- Keeps two cage plates of a racing quadcopter parallel, 26 mm apart.
- Datum: the middle of its length. Plate faces lie at ±13 mm, square to the axis.
- An M3 screw enters each end on the axis, 6 mm deep.
- A plastic bracket is pushed on lengthwise and grips it; its bores are reamed to suit. In one place a camera lens comes to rest against it, so it should be round and no thicker than 6 mm.
- Load: up to 50 N end to end when someone grabs the cage.
- Needed: 400 a year, at low cost.

Round, plain and cheap suggests stock bar: 5 mm bright 6061, used at its bought diameter and turned only at the ends. That leaves 1 mm of wall round an M3 thread. The section there is 12.6 mm², so 50 N gives 4 MPa; the thread sets the diameter, not the load.

The length is 26 mm. Each end is threaded 8 mm deep for 6 mm of screw, and drilled to 9.5 mm so that the tap has room. The middle 7 mm stays solid.

Both rims have a 0.3 mm chamfer, which leads the tight bracket on.

The model, in CadQuery:

```python
"""Standoff."""

import cadquery as cq

CAGE_HALF = 13                  # the camera's cradle fits between the plates
BAR_D = 5
BAR_THREAD = 8
LEAD_IN = 0.3

bar = (
    cq.Workplane("XY")
    .cylinder(2 * CAGE_HALF, BAR_D / 2)
    .edges("%CIRCLE")
    .chamfer(LEAD_IN)
)
for end in ("<Z", ">Z"):     # M3
    bar = bar.faces(end).workplane(origin=(0, 0, 0)).hole(3, BAR_THREAD)
    bar = bar.faces(end).workplane(origin=(0, 0, 0)).hole(2.5, BAR_THREAD + 1.5)

result = bar
```
